We need a cover that keeps fingers and dirt out of a steering chain. Datum: the steering axis, on top of a steel bridge; x forward, y left, z up.

The bridge is 128 mm wide in x, runs from y −99 to 209 and is 6 mm thick. The chain runs beneath it round (0, 0) and (0, 157.5), reaching 79 mm from the first centre. A base plate lies at z −76.

On the bridge stand an angle sensor, 62 x 36 mm with fully rounded ends, at the origin and an 80 mm motor, 190 mm high, at (0, 157.5). Both stay in place when the cover comes off; their leads can be unplugged. An electronics box hangs above, its underside at z 231 and its front edge at x −50. M8 screw heads of 13 mm stand at (±50, −85) and (±50, 195), and an M8 lock nut at (−52, 128). Tapped M5 holes are at (±52, 20).

An air filter's foot begins at y −107. Splashed water reaches the area. 300 a year.

The cover carries no load, so 1.5 mm DC01 sheet is enough, laser cut, bent and powder coated against splashes.

It is a tray turned upside down. The top lies on the bridge and four sides hang 71 mm, ending 5 mm above the base plate. The inner faces stand at x ±84.25, which leaves more than 5 mm beside the chain. Lengthwise they clear the bridge by about 2 mm at each end, and the outside stays 4 mm short of the air filter.

One tapered opening, with end radii of 34 and 42.5 mm, passes over sensor and motor. With their leads unplugged, the guard lifts 200 mm to clear the motor, moves 40 mm forward from under the electronics box and comes off upward. The bridge lies under the whole opening and still covers the chain there. Five 17 mm holes clear the screw heads and the lock nut. Two 5.5 mm holes take the fixing screws.

The sides do not meet at the corners, so nothing has to be welded.

The model, in OpenSCAD:

```openscad
// Steering guard. Lies on the bridge and closes in the chain; it lifts off over the motor.

$fn = 180;
eps = 0.01;

CLEAR_5 = 5.5;

function grid(x, y, about = [0, 0]) =  // Four points at plus and minus x and y.
    [for (j = [1, -1], i = [1, -1]) [about[0] + i * x, about[1] + j * y]];

RAIL = [40, 60, 3, 6];
RAIL_Z = 360;
RAIL_TOP = RAIL_Z + RAIL[1] / 2;
PLATE = 8;
LONG_PILLAR = [18, 70];  // diameter, length
CHAIN_PITCH = 12.7;
STEER_TEETH = [36, 12];
STEER_CENTRES = 157.5;
// an eccentric shoe takes up the chain's slack
SHOE = [36, 48];
SHOE_OFFSET = 8;
LINK_R = 5.8;
GUARD_T = 1.5;
STEER_GUARD_SCREWS = [[52, 20], [-52, 20]];
BRIDGE_PILLARS = grid(50, 140, [0, 55]);
BRIDGE_T = 6;
STEER_PLATE_TOP = RAIL_TOP + PLATE;
BRIDGE_Z = STEER_PLATE_TOP + LONG_PILLAR[1];

// A block from a to b with its two top corners rounded.
module arch(a, b, bottom, top, r) {
    hull() {
        for (x = [a + r, b - r])
            translate([x, top - r]) circle(r);
        translate([a, bottom]) square([b - a, 1]);
    }
}

// The section of a sheet on the x axis, with both sides bent down along the middle lines a and b.
module bent(t, a, b, depth) {
    difference() {
        arch(a - t / 2, b + t / 2, -depth, t, 2 * t);
        arch(a + t / 2, b - t / 2, -depth - eps, 0, t);
    }
}

// Holes through the sheet.
module drill(d, points) {
    for (p = points)
        translate([p[0], p[1], -eps])
            cylinder(d = d, h = GUARD_T + 2 * eps);
}

// A sheet on z = 0, with four sides bent down along these middle lines.
module tray(t, xs, ys, depth) {
    translate([xs[0] + 2 * t, 0, 0])
        rotate([90, 0, 90])
            linear_extrude(xs[1] - xs[0] - 4 * t)
                bent(t, ys[0], ys[1], depth);
    translate([0, ys[1] - 2 * t, 0])
        rotate([90, 0, 0])
            linear_extrude(ys[1] - ys[0] - 4 * t)
                bent(t, xs[0], xs[1], depth);
}

function pitch_radius(teeth) = CHAIN_PITCH / 2 / sin(180 / teeth);

// Of a shoe's bolt outside the chain, from the large sprocket toward the small one.
// The strands are drawn straight and the shoe backed off
function shoe_place(teeth, centres, x) =
    let (
        large = pitch_radius(teeth[0]),
        small = pitch_radius(teeth[1]),
        leave = acos((large - small) / centres),
        away = LINK_R + 0.3 + SHOE[0] / 2 - SHOE_OFFSET
    )
    [x, (large + away - x * cos(leave)) / sin(leave)];

shoe = shoe_place(STEER_TEETH, STEER_CENTRES, 128);
STEER_SHOE = [-shoe[1], shoe[0]];  // the chain runs along y

front = BRIDGE_PILLARS[0][1];
rear = BRIDGE_PILLARS[3][1];

difference() {
    tray(GUARD_T, [-85, 85], [rear - 17, front + 17], BRIDGE_Z + BRIDGE_T - STEER_PLATE_TOP - 5);
    translate([0, 0, -eps])
        linear_extrude(GUARD_T + 2 * eps)
            hull() {
                circle(34);
                translate([0, STEER_CENTRES]) circle(42.5);
            }
    drill(17, concat(BRIDGE_PILLARS, [STEER_SHOE]));
    drill(CLEAR_5, STEER_GUARD_SCREWS);
}
```
